Each axle of a four-wheel-drive toy car is turned through a right angle by this gear. x is measured along the cross shaft from the propeller shaft's axis, which crosses it.

Requirements:
- Turn the cross shaft once for every 2.4 turns of the pinion.
- Pinion: 10 teeth, module 0.5, shift 0.35, 6.2 mm over the tips, 4.1 at the roots. Its teeth lie 5.2 to 8.2 mm from the cross shaft's axis.
- Cross shaft: 2 mm steel with a knurled 2.2 mm seat from x = 1.25 to 5.0, and a 2.8 mm collar just inside x = 1.25. The gear comes on from the outer end.
- Housing: radius 7.5 up to x = 3.4, 7.3 at 4.5 and 6.1 at 5.4. Its end wall takes the thrust; from there it slopes out to x = 5.55 at the shaft's 2.2 mm hole.
- Carry 13 mN m, when the motor stalls with all its drive on one axle.
- Run dry. 200,000 a year.

A ratio of 2.4 on 10 teeth gives 24, which roll at 24 × 0.5 / 2 = 6 mm radius. The face teeth span 5.9 to 6.9, inside the pinion's length, and the rim stops at 7.0 to clear the housing.

The teeth stand on a face at x = 3.25: the pinion's 3.1 tip radius plus 0.15. Behind them is a 1 mm disc. At 13 mN m the teeth carry 13 / 6 = 2.2 N.

The hub covers the whole seat, being 4.15 mm long and 4.4 across, so the knurl has its full length to grip. The bore is 2.18 mm, held to +0.015/−0.05, and has a lead-in at the end that meets the collar. The hub's other end stands clear of the disc and runs on the wall, which lies at x = 5.52 at the hub's edge, with 0.12 of float, which keeps the rim off the housing.

It is moulded in acetal, for dry running, and parted behind the disc so that the teeth lie whole in one mould half.

The part in build123d (millimetres):

```python
"""Crown gear, about z. The teeth stand on z = 0 and point up, toward the propeller shaft: the brief's x is 3.25 - z."""

from math import acos, cos, pi, radians, tan
from build123d import *

SHAFT_GRIP = 0.02  # a shaft over its hub's bore, before it is knurled
LEAD_IN = 0.3
PEG_L = 2.8
SEAT_L = PEG_L + 0.1
MODULE = 0.5
PRESSURE = radians(20)
PROP_PINION = (10, 0.35, 3.1, 2.05)
AXLE_CROWN = (24, 5.9, 6.9)
THINNING = 0.12  # of each tooth, in modules
TIP_ROOM = 0.15
GEAR_HUB = 4.4
CROWN_DISC = 1.0
SHAFT = 2.0
SEAT_SWELL = 1.1  # the seat of a gear that sits mid-shaft, in wire diameters
CROWN_BACK = 5.4
ADD, CUT = Mode.ADD, Mode.SUBTRACT
DOWN = (0, 0, -1)


def level(z, down=False):
    """A sketch plane at height z; facing down, it keeps y and mirrors x."""
    return Plane((0, 0, z), x_dir=(-1, 0, 0), z_dir=DOWN) if down else Plane.XY.offset(z)


def turned(plane, profile, mode=ADD, arc=360):
    """Revolves (radius, height) corners about the plane's normal."""
    with BuildSketch(Plane(plane.origin, x_dir=plane.x_dir, z_dir=-plane.y_dir)) as section:
        Polygon(*profile, align=None)
    revolve(section.sketch, Axis(plane.origin, plane.z_dir), arc, mode=mode)


def socket(plane, d, depth=SEAT_L, slope=0):
    foot = d / 2 - (depth - LEAD_IN) * tan(radians(slope))
    turned(plane, [(0, 0), (d / 2 + LEAD_IN * 0.7, 0), (d / 2, LEAD_IN), (foot, depth), (0, depth)], CUT)


def half_tooth(gear, r, module):
    """Half the angle that an involute tooth spans at radius r."""
    teeth, shift = gear[:2]
    base = module * teeth / 2 * cos(PRESSURE)
    roll = acos(base / max(r, base))
    return (pi / 2 + 2 * shift * tan(PRESSURE) - THINNING) / teeth + tan(PRESSURE) - PRESSURE - tan(roll) + roll


def crown_root(pinion):
    """From a pinion's axis to the face on which the crown's teeth stand."""
    return pinion[2] + TIP_ROOM


def crown_teeth(plane, crown, pinion):
    """Face teeth on a plane, with a gap on its x and y axes; their flanks flatten outward to roll with the pinion."""
    teeth, inner, outer = crown
    root, high = crown_root(pinion), pinion[2] - pinion[3]
    ends = []
    for r in (inner, outer):
        rolling = r * pinion[0] / teeth
        lean = tan(acos(MODULE * pinion[0] / 2 * cos(PRESSURE) / rolling))
        half = rolling * (pi / pinion[0] - half_tooth(pinion, rolling, MODULE)) - THINNING * MODULE
        foot, top = min(half + (root - rolling) * lean, pi * r / teeth - 0.16), half - (rolling - root + high) * lean
        ends.append(Wire.make_polygon([(r, -foot, 0), (r, foot, 0), (r, top, high), (r, -top, high)]))
    tooth = Solid.make_loft(ends, ruled=True)
    add([tooth.moved(plane.location * Rot(0, 0, (k + 0.5) * 360 / teeth)) for k in range(teeth)])


CROWN_HUB, CROWN_TAIL = 2.0, CROWN_BACK - crown_root(PROP_PINION)

with BuildPart() as gear:
    rim, hub = AXLE_CROWN[2] + 0.1, GEAR_HUB / 2
    turned(level(0), [(0, CROWN_HUB), (hub, CROWN_HUB), (hub, 0), (rim, 0), (rim, -CROWN_DISC), (hub, -CROWN_DISC), (hub, -CROWN_TAIL), (0, -CROWN_TAIL)])
    crown_teeth(level(0), AXLE_CROWN, PROP_PINION)
    socket(level(CROWN_HUB, True), SHAFT * SEAT_SWELL - SHAFT_GRIP, CROWN_TAIL + CROWN_HUB)

result = gear.part
```
